This shaft carries the rotor of a 300 kW alternator at 1,800 rpm. The engine's flywheel supports one end through thin discs, a ball bearing the other. Positions are in mm behind the engine housing's face.

| Neighbour | Bore | From, to |
|---|---|---|
| Drive discs | 60 | -25.4, -19.4 |
| Coupling hub | 95 | -19.4, 75 |
| Blower | 105 | 75, 170 |
| Rotor core | 115 | 330, 780 |
| Exciter rotor | 90 | 925, 975 |
| Bearing 6314 | 70 | 1,030, 1,065 |
| Magnet hub | 50 | 1,100, 1,130 |

- Hub, blower, core and exciter have keyways for 25 x 14 mm keys.
- The magnet hub takes two M6 screws, 33 mm apart.
- Five leads run from the rear end, under the bearing, to the space between exciter and core.
- Peak torque is 2,000 N m. Core and coils weigh 340 kg.
- The air gap is 2 mm.
- 400 a year.

Everything is threaded on from one end or the other, so the shaft is thickest in the middle and steps down both ways. Each part slides freely until it meets its own seat. A 125 mm collar stops the blower on one side and the core on the other.

I turn it from C45 between centres and grind the seats. The four keyed seats are 0.08 mm over their bores, for shrink fits. The core's keyway lies near the rear of its seat, so the hot core finds its key as it starts on.

Torque stresses it most at the hub's keyway, where 86 mm stay whole: 16 x 2,000,000 / (3.14 x 86³) = 16 N/mm². Stiffness matters more. Taken as a plain 105 mm bar over 1,070 mm, the shaft sags about 0.07 mm, little against the air gap.

A 20 mm bore takes the leads under the bearing and leaves at 45° in front of the exciter. A groove takes the bearing's circlip.

CAD program (build123d, mm):

```python
"""Rotor shaft. Its origin is on the axis, in the engine housing's face; x points toward the engine, so places behind the face are negative."""

from itertools import pairwise
from math import radians, sin, sqrt, tan
from build123d import *

X = Vector(1, 0, 0)
Z = Vector(0, 0, 1)
NEAR, FAR = SIDES = (-1, 1)
BLOCK_H = 152
BEARER_H = 51
SOLE_T = 6
TANK_Z = BLOCK_H + BEARER_H + SOLE_T
TANK_H = 800
RAIL_T = 5
PAD_T = 26
PAD_SEAT_T = 20
PAD_H = PAD_SEAT_T + PAD_T
SKID_Z = TANK_Z + TANK_H + RAIL_T + PAD_H
SKID_H = 216
SILL = SKID_Z + SKID_H
SET_X, AXIS_H = 1600, 340
AXIS_Z = SILL + AXIS_H
DISC_FLOOR = 25.4
DISC_T = 1.5
DISCS = 4
CORE_X = -780
CORE_L = 450
HUB_X = -75
HUB_SEAT = 95
PILOT_D = 60
BLOWER_X = -170
BLOWER_SEAT = 105
CORE_SEAT = 115
LEAD_IN = 1
EXCITER_SEAT = 90
PMG_SEAT = 50
RELIEF_W = 3
RELIEF_D = 0.4
HUB_FACE, SHRINK = DISC_FLOOR - DISCS * DISC_T, 0.08
EXCITER_X = -975
EXCITER_L = 50
BEARING_X = -1065
BEARING_BORE = 70
BEARING_W = 35
CIRCLIPS = {BEARING_BORE: (BEARING_X, 67, 2.5, 6.6)}  # DIN 471: place, groove, thickness, width
CIRCLIP_PLAY = 0.15
PMG_X = -1130
PMG_L = 30
PMG_WEB_T = 18
PMG_SPIGOT_L = 10
PMG_HUB_SCREW_R = 16.5
PMG_END_GAP = 1
SHAFT_HOLE_L = 17
LEAD_BORE, LEAD_BORE_END, LEAD_MOUTH_D, LEAD_MOUTH_X = 20, -920, 20, -890  # the rectifier's five leads run inside the shaft, under the bearing
LEAD_MOUTH_L = CORE_SEAT / sqrt(2)
KEY_W = 25
KEY_H = 14
KEY_L = 70
KEY_DEPTH = 9
KEYS = ((-28, HUB_SEAT), (-122, BLOWER_SEAT), (CORE_X + 40, CORE_SEAT), (-965, EXCITER_SEAT))  # the hot core meets its key as it starts on its seat
SHAFT_STEPS = (  # where each diameter begins, from the engine's end, and whether it is ground
    (DISC_FLOOR + 8, PILOT_D - 0.05, False), (HUB_FACE - 1, HUB_SEAT + SHRINK, True), (HUB_X, BLOWER_SEAT + SHRINK, True), (BLOWER_X, 125, False),
    (CORE_X + CORE_L, CORE_SEAT + SHRINK, True), (CORE_X, 105, False),
    (EXCITER_X + EXCITER_L, EXCITER_SEAT + SHRINK, True), (-1005, 82, False), (BEARING_X + BEARING_W, BEARING_BORE + 0.02, True),
    (BEARING_X - 8, 60, False), (PMG_X + PMG_L, PMG_SEAT + 0.04, True), (PMG_X + PMG_END_GAP, 0, False))


def facing(point, way):
    """A place whose z axis points along way."""
    return Plane(origin=point, z_dir=way).location


def outline(*corners):
    """A closed sketch through (u, v) or (u, v, corner radius)."""
    points, runs = [Vector(*c[:2]) for c in corners], []
    for n, (corner, point) in enumerate(zip(corners, points)):
        back, on = (points[n - 1] - point).normalized(), (points[(n + 1) % len(points)] - point).normalized()
        if len(corner) == 2:
            runs.append([point])
            continue
        half, r = radians(back.get_angle(on)) / 2, corner[2]
        runs.append([point + back * (r / tan(half)), point + (back + on).normalized() * (r / sin(half) - r), point + on * (r / tan(half))])
    edges = []
    for run, following in zip(runs, runs[1:] + runs[:1]):
        edges += [Edge.make_three_point_arc(*run)] if len(run) == 3 else []
        edges.append(Edge.make_line(run[-1], following[0]))
    return Face(Wire(edges))


def turned(*corners, axis=X, at=(0, 0, 0), mode=Mode.ADD):
    """Revolves a profile of (place along the axis, radius)."""
    plane = Plane(origin=at, x_dir=axis, z_dir=X if axis is not X else Z)
    revolve(plane * outline(*corners), Axis(at, axis), mode=mode)


def boss(start, way, d, length, mode=Mode.ADD):
    """Cylinders from one point or a list of points."""
    with Locations([facing(p, way) for p in (start if isinstance(start, list) else [start])]):
        Cylinder(d / 2, length, align=(Align.CENTER, Align.CENTER, Align.MIN), mode=mode)


def bore(start, way, d, length):
    boss(start, way, d, length, Mode.SUBTRACT)


def drill(screws, d, depth, seat=Location()):
    """Holes under the heads of screws, for a piece that stands at seat."""
    with Locations([seat.inverse() * screw for screw in screws]):
        Cylinder(d / 2, depth, align=(Align.CENTER, Align.CENTER, Align.MAX), mode=Mode.SUBTRACT)


SET = Pos(SET_X, 0, AXIS_Z)
PMG_HUB_BOLTS = [SET * facing((PMG_X - PMG_WEB_T - PMG_SPIGOT_L, 0, s * PMG_HUB_SCREW_R), -X) for s in SIDES]
LEAD_MOUTH = SET * facing((LEAD_MOUTH_X, 0, -CORE_SEAT / 2), X - Z)


def shaft_profile(stock=0.0):
    """Each step has a lead-in, and each ground seat a relief at its shoulder."""
    corners, radii = [], [0] + [d / 2 for _, d, _ in SHAFT_STEPS]
    for n, ((start, d, ground), (end, _, _)) in enumerate(pairwise(SHAFT_STEPS)):
        r, run_out = d / 2 + stock * ground, RELIEF_W * (1 + stock / RELIEF_D / 2)
        for x, way, neighbour in ((start, -1, radii[n]), (end, 1, radii[n + 2])):
            relief = [(x, d / 2 - RELIEF_D), (x + way * RELIEF_W / 2, d / 2 - RELIEF_D), (x + way * run_out, r)]
            corners += ([(x, d / 2 - LEAD_IN), (x + way * (LEAD_IN + r - d / 2), r)] if neighbour < r else relief if ground else [(x, r)])[::-way]
    return corners


def circlip_groove(shaft):
    x, groove, t, _ = CIRCLIPS[shaft]
    floor, mouth, far = groove / 2, shaft / 2 + 1, x - t - CIRCLIP_PLAY
    return [(x, mouth), (x, floor), (far, floor), (far, mouth)]


with BuildPart() as shaft:
    turned((SHAFT_STEPS[0][0], 0), *shaft_profile(), (SHAFT_STEPS[-1][0], 0))
    for d in CIRCLIPS:
        turned(*circlip_groove(d), mode=Mode.SUBTRACT)
    bore((PMG_X, 0, 0), X, LEAD_BORE, LEAD_BORE_END - PMG_X)
    drill([LEAD_MOUTH * Pos(0, 0, LEAD_MOUTH_D / 2)], LEAD_MOUTH_D, LEAD_MOUTH_L + LEAD_MOUTH_D / 2, SET)
    for x, d in KEYS:
        with BuildSketch(Plane.XY.offset(d / 2 - KEY_DEPTH)):
            with Locations((x, 0)):
                SlotOverall(KEY_L, KEY_W)
        extrude(amount=KEY_H, mode=Mode.SUBTRACT)
    drill(PMG_HUB_BOLTS, 6, PMG_SPIGOT_L + PMG_WEB_T + PMG_END_GAP + SHAFT_HOLE_L, SET)

result = shaft.part
```
